- Front cover of a pool cleaner, white against a dark shell, and the rest for the front edge of the closed lid.
- Datum: top of the deck, on the machine's centre; y forward, z down.
- Outer surface continues the shell's: y 154 mm at the deck, 160 at z 7, 168.5 at z 19, 177.5 at z 36, 184.5 at z 57.
- Shell opening: 302.8 mm wide, starting at y 119.6.
- Support: a chassis rim at z 3, with bosses for 4.2 mm thread-forming screws at x −110, 0 and 110, y 143.
- Filters lift out through an opening that reaches to x ±137.5 and y 133.5; keep it clear.
- A brush turns below; its top is at z 60.5.
- Sun and chlorine; knocks in handling.
- 20,000 a year.

Being white, and next to a dark shell, it is a moulding of its own. ASA keeps its colour in the sun. The skin is 3 mm thick and follows the given surface, so the two pieces read as one body. At 302 mm wide it leaves a 0.4 mm seam on each side.

The lower edge ends 51 mm below the deck, which leaves more than 9 mm above the brush. At the top the skin turns in to a 3 mm deck. This lies on the chassis rim, carries the lid's front edge, and is cut back to the filter opening.

Three 4.6 mm holes take the screws from above, where the closed lid hides them. A 2.4 mm vent goes through near one front corner.

The surface leans inward toward the deck, so the piece releases straight from a two-part mould without slides. The gate sits under the middle of the lower edge, out of sight.

CAD program (FreeCAD, mm):

```python
"""Nose. Drawn with y to the rear and z up from under the wheels; the top of the deck, the brief's datum, is at z = 163."""

import math
import FreeCAD as App
import Part
from FreeCAD import Vector

DRAFT = 1
WALL = 3
CLEAR = {2.9: 3.2, 3.5: 3.9, 4.2: 4.6}
TUB_Y = 136
RIM_Z = 160
END_SCREWS = [(x, TUB_Y + 7) for x in (-110, 0, 110)]
NOSE_SCREWS = [(x, -y) for x, y in END_SCREWS]
DECK_Z = 163
SHELL_ROWS = [(30, 216.5, 190.5, 32), (42, 216.2, 190.1, 32), (58, 215.7, 189.5, 32), (82, 214.6, 188, 33), (106, 212.8, 184.5, 35), (127, 209, 177.5, 39), (144, 202, 168.5, 45), (156, 192, 160, 51), (DECK_Z, 181, 154, 55)]
DECK_OPENING = (137.5, 133.5)
NOSE_VENT = (-129, -156)
VENT_D = 2.4
NOSE_X = 151
NOSE_Y = -120
NOSE_Z = 112


def oblong(z, half_x, half_y, radius):
    """A rounded rectangle about the z axis, as a wire."""
    x, y = half_x - radius, half_y - radius
    arcs = [
        Part.makeCircle(radius, Vector(cx, cy, z), Vector(0, 0, 1), 90 * k, 90 * k + 90)
        for k, (cx, cy) in enumerate([(x, y), (-x, y), (-x, -y), (x, -y)])
    ]
    edges = []
    for arc, following in zip(arcs, arcs[1:] + arcs[:1]):
        start = arc.valueAt(arc.LastParameter)
        end = following.valueAt(following.FirstParameter)
        edges += [arc, Part.makeLine(start, end)]
    return Part.Wire(edges)


def inset(rows, wall, run):
    """For each row of a lofted skin: the height and the inset of its inner face. run gives a row's mean half size."""
    steps = []
    for k, row in enumerate(rows):
        below, above = rows[max(k - 1, 0)], rows[min(k + 1, len(rows) - 1)]
        lean = math.atan2(run(below) - run(above), above[0] - below[0])
        drop = wall if row is rows[-1] else wall * math.sin(lean) if k else bool(wall)
        steps.append((row[0] - drop, wall * math.cos(lean) * (0.6 if row is rows[-1] else 1)))
    return steps


def skin(rows, wall=0):
    """A smooth body through rounded rectangles; with a wall, the room inside it."""
    steps = inset(rows, wall, lambda row: (row[1] + row[2]) / 2)
    wires = [oblong(z, row[1] - step, row[2] - step, row[3] - step) for row, (z, step) in zip(rows, steps)]
    return Part.makeLoft(wires, True, False, False, 8)


def deck_opening():
    return Part.Face(oblong(RIM_Z - 1, *DECK_OPENING, 3)).extrude(Vector(0, 0, 6))


nose = skin(SHELL_ROWS).cut(skin(SHELL_ROWS, WALL))
nose = nose.common(Part.makeBox(2 * NOSE_X, NOSE_Y + 220, 80, Vector(-NOSE_X, -220, NOSE_Z)))
nose = nose.cut(deck_opening())
for x, y in NOSE_SCREWS:
    nose = nose.cut(Part.makeCylinder(CLEAR[4.2] / 2, WALL, Vector(x, y, DECK_Z - WALL)))
vent_r = VENT_D / 2
nose = nose.cut(Part.makeCone(vent_r + 12 * math.tan(math.radians(DRAFT)), vent_r, 12, Vector(*NOSE_VENT, DECK_Z - 12)))

result = nose
Part.show(result)
```
